- Covers the well on top of a robot's first arm, where the shoulder reducer's screws and a grease port lie. It comes off for greasing.
- The arm is a powder-coated aluminium casting. Its round recess is 114.6 mm across at the floor and 3 mm deep. The well inside it is 111.8 mm across.
- Four posts, level with the recess's floor, have M3 threads 7 mm deep, on a radius of 34 mm at 45° to the arm's length.
- The grease port's screw head ends 0.5 mm below that floor.
- Nothing may stand above the arm's top: the surface is wiped down in a cleanroom.
- No load but a hand leaning on it.
- 3,000 a year.

A flat disc is enough, since the posts carry its middle and a narrow ledge its rim. I cut it by laser from 2.5 mm aluminium 5052-H32. That is 0.5 mm less than the recess's depth, which leaves room for the powder, and the flat underside stays clear of the grease port's screw.

The diameter is 114 mm: 0.3 mm of play all round at the floor, and 1.1 mm of the rim resting on the ledge.

Heads must not stand up either, so the four 3.4 mm holes are countersunk at 90° to 6.8 mm. The countersink is 1.7 mm deep and leaves 0.8 mm of straight hole beneath it.

The disc is tumbled to round its cut edge, then powder coated like the arm, so it wipes clean in the same way.

The powder, some 0.08 mm a face, also lies under the disc and on the recess's floor. A 3 mm sheet fills the recess while both are bare, but the powder would lift its top about 0.16 mm above the arm's, where nothing may stand. With 2.5 mm the coated top lies about 0.3 mm below the arm's.

The part in CadQuery (millimetres):

```python
"""Arm cap."""

import math
import cadquery as cq

CLEAR = {3: 3.4, 4: 4.5, 5: 5.5, 8: 9}


def polar(r, degrees, centre=(0, 0)):
    return centre[0] + r * math.cos(math.radians(degrees)), centre[1] + r * math.sin(math.radians(degrees))


def circle_of(count, r, start=0, centre=(0, 0)):
    return [polar(r, start + k * 360 / count, centre) for k in range(count)]


CAP_D = 114
CAP_T = 2.5  # the recess is 3 deep, and powder lies under the disc too
CAP_SCREWS = circle_of(4, 34, 45)

COUNTERSINK = 6.8  # for ISO 10642 M3

cap = (
    cq.Workplane("XY")
    .circle(CAP_D / 2)
    .extrude(CAP_T)
    .faces(">Z")
    .workplane(origin=(0, 0, CAP_T))
    .pushPoints(CAP_SCREWS)
    .cskHole(CLEAR[3], COUNTERSINK, 90)
)

result = cap
```
